A power line and a suction line enter a surgical tool head through its top. Inside, they end at a small plug and a push-on valve, neither of which may feel a pull. This part holds both lines where they enter.

- Seat: a pocket with round ends, 52 × 18.4 mm and 8 mm deep, formed by two shell halves that close on its long middle line.
- Above and below the pocket, the opening is 46 × 12 mm.
- Lines: 5 mm in diameter, rubber covered, 10 mm to each side of the pocket's middle.
- Each must withstand a 50 N pull.
- It can be threaded on before the lines' ends are made up.
- Splashes of saline and disinfectant.
- 50 a year.

Rubber can grip the lines and fill the pocket at once, with no clamp or screws. EPDM stands disinfectant well. Since it is threaded on early, the grommet needs no slit, which would weaken its grip.

It is cut from 8 mm sheet, 52 mm long and 19 mm wide. That is 0.6 mm wider than the pocket, so the closing shell halves squeeze it onto the lines. The two holes are drilled at 4 mm for 5 mm lines. I estimate a grip of about 70 N on each; a pull test has to confirm it.

The pocket's ledges hold it by about 3 mm all round. Between the holes 16 mm of rubber remain, so a pull on one line hardly loosens the other. A mould for 50 pieces a year isn't worthwhile.

The part in build123d (millimetres):

```python
"""Line grommet. Its top on z = 0, at its free sizes: its holes grip the two lines, and the shroud's halves squeeze it."""

from typing import NamedTuple
from build123d import *

LINE_SLOT, LINE_ENTRIES = (-98, 46, 12), (-108, -88)  # middle, length, width; where the two lines enter it
GROMMET = (52, 19, 8)
GROMMET_HOLE = 4
HIGH = (Align.CENTER, Align.CENTER, Align.MAX)


class Bore(NamedTuple):
    """One line of a piece's hole table."""
    place: Location
    d: float
    depth: float
    kind: str  # drill, flat, ream, bore, sink or tap


def drill(piece, places, d, depth, kind="drill"):
    with Locations(*places):
        if kind == "sink":
            Cone(d / 2 - depth, d / 2, depth, align=HIGH, mode=Mode.SUBTRACT)
        else:
            Cylinder(d / 2, depth, align=HIGH, mode=Mode.SUBTRACT)
    piece.holes = [*getattr(piece, "holes", []), *(Bore(place, d, depth, kind) for place in places)]


def drilled(piece):
    """The piece with its hole table."""
    piece.part.holes = piece.holes
    return piece.part


with BuildPart() as grommet:
    with BuildSketch():
        SlotOverall(*GROMMET[:2])
    extrude(amount=-GROMMET[2])
    drill(grommet, [Pos(x - LINE_SLOT[0]) for x in LINE_ENTRIES], GROMMET_HOLE, GROMMET[2])

result = drilled(grommet)
```
